- Carries a draw-out main circuit breaker between the two side walls of its cubicle.
- Datum: cubicle's centre, front and underside of the box of the breaker's fixed cassette. Its guides reach 70 mm further forward.
- Walls: inner faces at x ±348.1.
- Cassette: 450 mm wide, 280 mm deep, 28 kg, with M10 threads in its floor at x ±180, y 50 and 230. The bolts go in from below, reached from the rear.
- Breaker and carriage weigh 56 kg. Drawn fully out, their centre of mass is at y −200.
- Live copper bars pass behind, with front faces at y 305. They need 19 mm to earthed metal.
- A shelf lies below with its top at z −153. The space between it and the cassette must be closed toward the front, since the supply side behind stays live.
- Indoor air at up to 35 °C.
- Build rate: 40 a year.

The hardest case is the breaker drawn out. It then tries to tip the cassette over the tray's front edge, and the two rear bolts hold it down with (56 × 9.81 × 200 − 28 × 9.81 × 140) / 230 = 310 N.

The tray is one piece of 3.04 mm DC01, laser-cut, folded and welded from wall to wall, then powder coated with the carcass. The seats of the four bolt heads, on its underside, are masked 20 mm across, so that the bolts earth the cassette; on paint it would have no sure path to earth. Its front edge is folded down 150 mm. That closes the space to within 3 mm of the shelf, and makes a deep beam where the load is greatest. Even if this flange alone took the whole 84 kg and the 310 N at mid-span, it would see (824 + 310) × 696 / 4 / 11,400 = 17 MPa.

The rear flange is only 40 mm deep, so a hand can reach under it to the bolts. The tray is 270 mm deep and ends 35 mm before the live bars. Four 11 mm holes take the M10 bolts.

The model, in FreeCAD:

```python
"""Breaker tray. Carries the main breaker's cassette from wall to wall; its front flange comes down to the shelf and shuts off the supply side.
The origin is at the cubicle's centre, level with the underside of the cassette's box and 110 in front of it."""

import FreeCAD as App
import Part
from FreeCAD import Vector

SHEET = 1.9  # carcass, doors, covers, mounting plates, and the partitions that carry terminals
THICK = 3.04  # gland plates and breaker tray
CABLE_ROOM = 800  # under the main breaker
WIDTH = dict(enumerate((700, 400, 600, 300, 550, 400, 500, 300, 600, 400, 300, 300, 300, 600, 400, 300), 1))  # by column
FACE = 30  # sealing face beside an opening
CLEAR = 1  # between a sheet's edge and a lip
CLEARANCE = {8: 9, 10: 11, 12: 13, 16: 17}  # holes for bolts
TRAY_FLANGE, TRAY_SHORT = 40, 10  # the breaker tray ends so far before the cassette's back
ACB_Z = 1198
CASSETTE, CASSETTE_Y = (450, 430), (110, 390)
CASSETTE_BOLT, CASSETTE_BOLTS = 10, [(x, y) for x in (-180, 180) for y in (160, 340)]
TRAY_Z = ACB_Z - CASSETTE[1] / 2
TAIL_SUPPORT_Z = CABLE_ROOM + FACE


def bends(shape, z):
    """Edges along x at height z."""
    return [e for e in shape.Edges if e.BoundBox.XLength > 1 and abs(e.CenterOfMass.z - z) < 0.01]


y0, y1 = CASSETTE_Y[0], CASSETTE_Y[1] - TRAY_SHORT
front_z = TAIL_SUPPORT_Z + 3 * CLEAR - TRAY_Z
half = WIDTH[1] / 2 - SHEET

section = [
    (y1, -TRAY_FLANGE),
    (y1, 0),
    (y0, 0),
    (y0, front_z),
    (y0 + THICK, front_z),
    (y0 + THICK, -THICK),
    (y1 - THICK, -THICK),
    (y1 - THICK, -TRAY_FLANGE),
]
points = [Vector(-half, y, z) for y, z in section]
part = Part.Face(Part.makePolygon(points + points[:1])).extrude(Vector(2 * half, 0, 0))
part = part.makeFillet(THICK, bends(part, -THICK))  # inside of the bends
part = part.makeFillet(2 * THICK, bends(part, 0))  # outside of the bends

holes = [Part.makeCylinder(CLEARANCE[CASSETTE_BOLT] / 2, THICK + 2, Vector(x, y, -THICK - 1)) for x, y in CASSETTE_BOLTS]
part = part.cut(Part.makeCompound(holes))

result = part
Part.show(result)
```
